Inside a round engine oil tank, returning oil must pass a strainer before the pump can draw it. The strainer stands upright and is lifted out for washing.

- Below: a plate with a round step, 109.5 mm across and 6 mm high.
- Above: a plate with a step of the same width, reaching 8.4 mm down.
- The plates' flat faces are 283.9 mm apart, and each step has a 1.2 mm radius at its foot. A spring presses the plates together on the strainer with 40 N; it must not rattle or let oil round its ends.
- Tank wall: 138 mm inside, but 133.2 mm at a ledge partway down, where its two shells lap. Leave at least 10 mm all round for the swirling oil.
- Stop everything over 1.5 mm thick.
- Open area: at least 30 times that of the pump's 12 mm suction bore.
- Oil to 130 °C.
- Quantity: 3,000 a year.

A slotted cylinder of 0.5 mm stainless 304 supports itself and rinses clean, where woven mesh would need a frame. It is punched flat on a turret press, rolled, seam welded and polished to take off the burrs.

At 111 mm outside it leaves 13.5 mm to the wall, and 11.1 mm at the ledge. Its 110 mm bore slips over both steps with 0.25 mm a side. The length is 283 mm, so each edge beds on the step's radius about 0.5 mm short of the flat. That centres the cylinder and closes its ends.

The slots are 1.2 mm wide and run along the axis, in 8 rows of 72. Their area is 576 × 28 × 1.2 = 19,350 mm², 170 times the suction bore. Webs of 3.6 mm stay between them, and the seam falls in one of these. The lowest slots begin 7 mm up, above the step. The top 24 mm is plain: it covers the upper step and gives the press's clamps a grip.

The model, in FreeCAD:

```python
"""Screen."""

from math import cos, hypot, radians, sin, sqrt, tan
import FreeCAD as App
import Part
from FreeCAD import Vector

T = 1  # sheet of the tank
THIN = 0.8
LIGHT = 0.6
SCREEN_T = 0.5
BODY_R, BODY_DEPTH, CORNER_R = 70, 285.5, 12
FLOOR_SLOPE = 8
INNER_TOP = 6.5
SCREEN_D, SEAM_GAP = 111, 0.1
SEAT_PLAY, SEAT_ROUND = 0.25, 1.2  # each end of the screen slips over a step and beds on the radius at its foot
SLOT_W, SLOT_L, SLOT_PITCH, SLOT_ROWS, SLOT_COLUMNS, SLOT_MARGIN = 1.2, 28, 32, 8, 72, 7
DISH_Z = -3
ARM_W = 16
ARM_ROOT = 14
ARM_R = 63
ARM_BEND_R = 3.2
ARM_DROOP = 4
TOE_RISE = 75


def polar(r, angle):
    return r * cos(radians(angle)), r * sin(radians(angle))


CORNER_Z = -BODY_DEPTH + CORNER_R * tan(radians(45 - FLOOR_SLOPE / 2))
HEEL_R, ARM_DROP = ARM_BEND_R + THIN, (ARM_R - ARM_ROOT) * tan(radians(ARM_DROOP))
HEEL_X, HEEL_RISE = polar(HEEL_R / cos(radians((TOE_RISE + ARM_DROOP) / 2)), 90 + (TOE_RISE - ARM_DROOP) / 2)  # the spring under the lower plate stands on bent arms: from an arm's corner to the centre of its bend
HUB_Z = CORNER_Z - sqrt((CORNER_R - T - HEEL_R) ** 2 - (hypot(ARM_R + HEEL_X, ARM_W / 2) - BODY_R + CORNER_R) ** 2) - HEEL_RISE + ARM_DROP
SHELF_Z = HUB_Z + THIN + LIGHT - DISH_Z
SEAT_LIFT = SEAT_ROUND - sqrt(SEAT_ROUND**2 - (SEAT_ROUND - SEAT_PLAY) ** 2)
SCREEN_H = INNER_TOP - LIGHT - SHELF_Z - 2 * SEAT_LIFT

pitch = 360 / SLOT_COLUMNS
screen = Part.makeCylinder(SCREEN_D / 2, SCREEN_H)
screen = screen.cut(Part.makeCylinder(SCREEN_D / 2 - SCREEN_T, SCREEN_H))
screen = screen.cut(Part.makeBox(SCREEN_D, SEAM_GAP, SCREEN_H, Vector(0, -SEAM_GAP / 2, 0)))  # welded seam

slots = []
for row in range(SLOT_ROWS):
    corner = Vector(SCREEN_D / 2 - 2 * SCREEN_T, -SLOT_W / 2, SLOT_MARGIN + row * SLOT_PITCH)
    slot = Part.makeBox(4 * SCREEN_T, SLOT_W, SLOT_L, corner)
    for column in range(SLOT_COLUMNS):
        slots.append(slot.rotated(Vector(0, 0, 0), Vector(0, 0, 1), (column + 0.5) * pitch))
screen = screen.cut(slots)

result = screen
Part.show(result)
```
